A robot's mast has nested square carbon tubes drawn by cords. This piece sits on the near end of the second tube and guides it inside the first. Datum: second tube's near end y = 0, mast axis x = z = 0.

- First tube: bore 33 square, corners 1.5; 385 mm of travel. At full travel a sleeve stops the piece at y = 14.
- Second tube: 30 square outside, corners 2.5. Nothing may reach below y = −13, or into this tube.
- Out cord, 0.8 thick, arrives along the tube at (0, 15.9); its end cup is 3.8 × 4.5; 130 N.
- Return cord arrives from below at (6.5, 7); spring Ø5.4, 9 long, 18 N.
- Next stage's cord turns on a pulley 10 × 3, from (7, −15.6) to (7, −6.6); 2 mm pin.
- Central cable; its plug needs 5 × 11.
- Magnet 4 × 2 at (−9, −9), on the near face.
- −10 to 45 °C, damp. Cords are fitted with their ends already made. 30 a year.

So many pockets in a 33 mm square suit sintering, and PA12 slides well on carbon. Only the guiding land needs accuracy: 5 mm long at the near end, it is milled to 32.76 mm. That leaves 0.12 mm a side. Nylon grows when warm and damp, by an estimated 0.17 mm across, and carbon does not, so a closer land could jam. The rest is 32.5 mm and stays clear.

A socket 14 mm deep is bonded over the second tube; its end face takes the stop.

The out cord's cup lies in a 4 mm pocket. About 8.7 mm² of floor remains beside the cord's slit, so 130 N presses with 15 MPa. The slit's floor ramps up to lift the cord over the tube's edge. The return cord's spring has its own pocket, open to the side.

All slits open outward, so this stage's two cords are laid in with finished ends, and the first tube then shuts them in. The pulley runs in a 3.5 mm slot, and an upright 5 × 11 slot passes the cable's plug.

The next stage's cord runs on into the second tube, and its 3.8 mm end cup does not pass the pulley's slot. So that cord is laid over the tube's near edge before the piece is bonded on, and the pulley is then pinned into its loop. Once the piece is bonded, a new cord there must have one end made in place.

The model, in build123d:

```python
"""First piston."""

import math
from build123d import *

LEAD_IN = 0.4
TUBES = (35, 30, 25, 20)
TUBE_WALL = 1
STAGGER = 13
SLEEVE_GRIP, SLIDE_PLAY, BOND = 14, 0.25, 0.15
PISTON_LAND = 5
PISTON_PLAY = 0.12  # a piston's nylon grows with warmth and damp, and its carbon tube does not
CORD_D, PULLEY_D, PULLEY_PITCH_D, PULLEY_W, PULLEY_PIN = 0.8, 10, 9, 3, 2
PULLEY_PIN_HOLE = PULLEY_PIN + 0.05
CUP_L = 4.5
CUP_POCKET = 4
SLIT = 1.1
CORD_SPRING = (4, 5.4, 9)
CORD_SPRING_FLOOR = 1.8
SPRING_SEAT = 0.8
OUT_X, BACK_X = (0, 6.5, 0), (7, -6.2)  # planes of the out and return cords
CABLE_SLOT = (5, 11)
DRUM_Z = 16
DRUM_PITCH_D = 18
DRUM_X = -5
DRUM_BARREL = 8
DRUM_FLANGE_T = 1.5
DRUM_DIVIDER = 1
RETURN_X = DRUM_X + DRUM_FLANGE_T + DRUM_BARREL + DRUM_DIVIDER + 1  # in line with the return cord's last turn on the winch's drum
HOME_AT = (-9, -9)  # x and z of the magnet
CUT = Mode.SUBTRACT


def block(x, y, z, mode=Mode.ADD):
    """A box between two values on each axis."""
    with Locations((sum(x) / 2, sum(y) / 2, sum(z) / 2)):
        Box(abs(x[1] - x[0]), abs(y[1] - y[0]), abs(z[1] - z[0]), mode=mode)


def rounds(d, places, span, mode=Mode.ADD, along="z"):
    """Bosses or holes along an axis, at places on the two other axes."""
    middle = sum(span) / 2
    points = [{"x": (middle, a, b), "y": (a, middle, b), "z": (a, b, middle)}[along] for a, b in places]
    with Locations(*points):
        Cylinder(d / 2, abs(span[1] - span[0]), rotation={"x": (0, 90, 0), "y": (90, 0, 0), "z": (0, 0, 0)}[along], mode=mode)


def outline(points, plane=Plane.XY):
    with BuildSketch(plane) as sketch:
        with BuildLine():
            Polyline(*points, close=True)
        make_face()
    return sketch.sketch


def square(side, corner, y, mode=Mode.ADD):
    """A square with round corners, extruded between two values of Y."""
    with BuildSketch(Plane.XZ.offset(-y[0])) as sketch:
        RectangleRounded(side, side, corner)
    extrude(sketch.sketch, y[1] - y[0], dir=(0, 1, 0), mode=mode)


def out_run(k):
    """Height of the cord that runs outside tube k to the pulley in its collar."""
    return TUBES[k] / 2 - 1.6 + PULLEY_PITCH_D


def back_run(k):
    """Height of the return cord that runs under tube k to the pulley in its piston."""
    return -TUBES[k] / 2 - 0.6


def piston_pulley(k):
    return (BACK_X[k - 1], (0.5 - STAGGER) / 2, back_run(k) + PULLEY_PITCH_D / 2)


def back_anchor(k):
    """X and Z at which its return cord enters piston k."""
    return (RETURN_X, DRUM_Z - DRUM_PITCH_D / 2) if k == 1 else (BACK_X[k - 2], back_run(k - 1) + PULLEY_PITCH_D)


def out_anchor(k):
    """X and Z of the cup in which its out cord ends in piston k."""
    return (OUT_X[k - 1], TUBES[k - 1] / 2 - TUBE_WALL - SLIDE_PLAY - CUP_POCKET / 2 - 0.8)


k = 1

bore, base, (x, z), (u, v) = TUBES[k - 1] - 2 * TUBE_WALL, 0.5 - STAGGER, out_anchor(k), back_anchor(k)
outer, side, room, ramp = bore - 2 * SLIDE_PLAY, math.copysign(bore, u), CORD_SPRING[1] / 2 + 0.2, out_run(k - 1) - PULLEY_PITCH_D - CORD_D / 2
with BuildPart() as part:
    square(bore - 2 * PISTON_PLAY, 1.5, (base, base + PISTON_LAND))
    chamfer(part.edges().group_by(Axis.Y)[0], LEAD_IN)
    square(outer, 1.5, (base + PISTON_LAND, SLEEVE_GRIP))
    square(TUBES[k] + 2 * BOND, 2.5, (0, SLEEVE_GRIP), CUT)
    with BuildSketch(Plane.XZ):
        SlotOverall(*CABLE_SLOT[::-1], rotation=90)
    extrude(amount=-base, mode=CUT)
    rounds(CUP_POCKET, [(x, z)], (base, base + CUP_L), CUT, "y")
    slit = [(base, z - SLIT / 2), (base + CUP_L + 1, z - SLIT / 2), (-1, ramp), (0, ramp), (0, z), (SLEEVE_GRIP, z), (SLEEVE_GRIP, bore), (base, bore)]  # its floor lifts the cord over the tube's edge
    extrude(outline(slit, Plane.YZ.offset(x)), SLIT / 2, both=True, mode=CUT)
    rounds(2 * room, [(u, v)], (base + CORD_SPRING_FLOOR, 0), CUT, "y")
    block((u, side), (base + CORD_SPRING_FLOOR + SPRING_SEAT, 0), (v - room, v + room), CUT)
    block((u - math.copysign(SLIT / 2, u), side), (base, 0), (v - SLIT / 2, v + SLIT / 2), CUT)
    if k < 3:
        x, y, z = piston_pulley(k)
        block((x - PULLEY_W / 2 - 0.25, x + PULLEY_W / 2 + 0.25), (base, 0), (-outer, z + PULLEY_D / 2 + 0.6), CUT)
        block((x - 0.9, x + 0.9), (0, SLEEVE_GRIP), (-outer, -TUBES[k] / 2), CUT)
        rounds(PULLEY_PIN_HOLE, [(y, z)], (x - math.copysign(5, x), math.copysign(20, x)), CUT, "x")
    if k == 1:
        rounds(4 + 2 * BOND, [HOME_AT], (base, base + 2), CUT, "y")

result = part.part
```
